- Needed: 24 a year, two per wire-bending fixture, at mirrored places left and right.
- It guides the front edge of a flat folding slide and holds it down.
- Datum: bed surface, the bed's outer end, the slide's centreline.
- Slide: 59.94 mm wide, 20 thick, 229 long. At rest its nose is 199 mm inward of the bed's end; it strokes 50 mm further in.
- The slide's top is stepped down 7.5 mm over a strip 10.5 mm wide along this edge, so that the nose can tip up at rest. Its last 28 mm are full height and must run flat, with 0.05 mm play.
- A 36 mm wide coupler travels above the slide, on the centreline.
- Estimated loads: 7 kN sideways at the slide's nose, 14 mm into the stroke; 1 kN upward from the tail.
- The bed is 20 mm C45, may be drilled and tapped, and reaches 90 mm from the centreline.
- Mill scale and grease are present. Fitters remove the guide for cleaning, and it must return to the same place.

A wall for the side load and a lip for the tail make this an L-shaped guide. Scale would wear a soft face, so it is O1, milled, hardened and ground.

- **Length:** 200 mm, from the bed's end to just past the resting nose, so the wall backs the slide close to where it folds.
- **Lip:** 10 mm wide, which fits the slide's 10.5 mm step and leaves 2 mm to the coupler. Its underside is 20.05 mm up, for the 0.05 mm play. An R1 relief in the corner lets the grinding wheel run out.
- **Section:** 50 x 35 mm, with 15 mm of lip above the slide. 
- **Fixing:** three M12 screws with sunk heads, and two 12 mm dowels 80 mm apart. Without help from the screws, the inner dowel takes 7 × 213/200 × 140/80 = 13 kN, or 115 MPa. The dowel holes are 0.04 mm over size, so the rail lifts off by hand and returns to its place.
- **Symmetry:** the holes mirror about mid-length, so one piece serves both sides.

The model, in build123d:

```python
"""Front rail.

The origin is the middle of the outer face's lower edge: on the bed surface, 100 mm from the bed's outer end
and 70 mm from the slide's centreline. x runs along the rail, y toward the slide, z up.
"""

from build123d import *

CLEARANCE = {6: 6.6, 8: 9, 10: 11, 12: 13.5}  # ISO 273 medium
COUNTERBORE = {8: (15, 9), 10: (18, 11), 12: (20, 13)}  # diameter, depth
DOWEL_SLIP = 0.04  # in the upper piece, which so goes on and comes off by hand
ROOT_R = 0.5  # in the grooves and counterbores of hardened pieces
SLIDE_T = 20
LIP_PLAY = 0.05  # under the lips
RAIL_W = 50
RAIL_H = 35
RAIL_CHAMFER = 2
RAIL_HOLE_EDGE = 20  # from the outer face and from the ends
FRONT_RAIL_L = 200
SIDE_LIP = 10
RELIEF_R = 1  # grinding relief under the lip
RAIL_SCREW = 12
RAIL_DOWEL = 12
DOWN = (Align.CENTER, Align.CENTER, Align.MAX)


def rail_screws(length):
    return [(k * (length / 2 - RAIL_HOLE_EDGE), RAIL_HOLE_EDGE) for k in (-1, 0, 1)]


def rail_dowels(length):
    return [(k * (length / 2 - RAIL_HOLE_EDGE) / 2, RAIL_HOLE_EDGE) for k in (-1, 1)]


def counterbore(d):
    """Sizes of the hole for a sunk socket screw."""
    return CLEARANCE[d] / 2, COUNTERBORE[d][0] / 2, COUNTERBORE[d][1]


def rounded_hole(radius, depth):
    with BuildPart() as hole:
        Cylinder(radius, depth, align=DOWN)
        fillet(hole.edges().sort_by(Axis.Z)[0], ROOT_R)
    return hole.part


def rounded_counterbore(radius, head_radius, depth, through):
    with BuildPart() as hole:
        add(rounded_hole(head_radius, depth))
        Cylinder(radius, through, align=DOWN)
    return hole.part


length = FRONT_RAIL_L
lip = SIDE_LIP
screws = rail_screws(FRONT_RAIL_L)
dowels = rail_dowels(FRONT_RAIL_L)

wall, way = RAIL_W - lip, SLIDE_T + LIP_PLAY
with BuildPart() as bar:
    Box(length, RAIL_W, RAIL_H, align=(Align.CENTER, Align.MIN, Align.MIN))
    with Locations((0, wall, way)):
        Box(length, lip, way, align=(Align.CENTER, Align.MIN, Align.MAX), mode=Mode.SUBTRACT)
        chamfer(bar.edges().filter_by(Axis.Z), RAIL_CHAMFER)
        Cylinder(RELIEF_R, length, rotation=(0, 90, 0), mode=Mode.SUBTRACT)
    with Locations((0, 0, RAIL_H)), Locations(*screws):
        add(rounded_counterbore(*counterbore(RAIL_SCREW), RAIL_H), mode=Mode.SUBTRACT)
    with Locations(*dowels):
        Hole((RAIL_DOWEL + DOWEL_SLIP) / 2)

result = bar.part
```
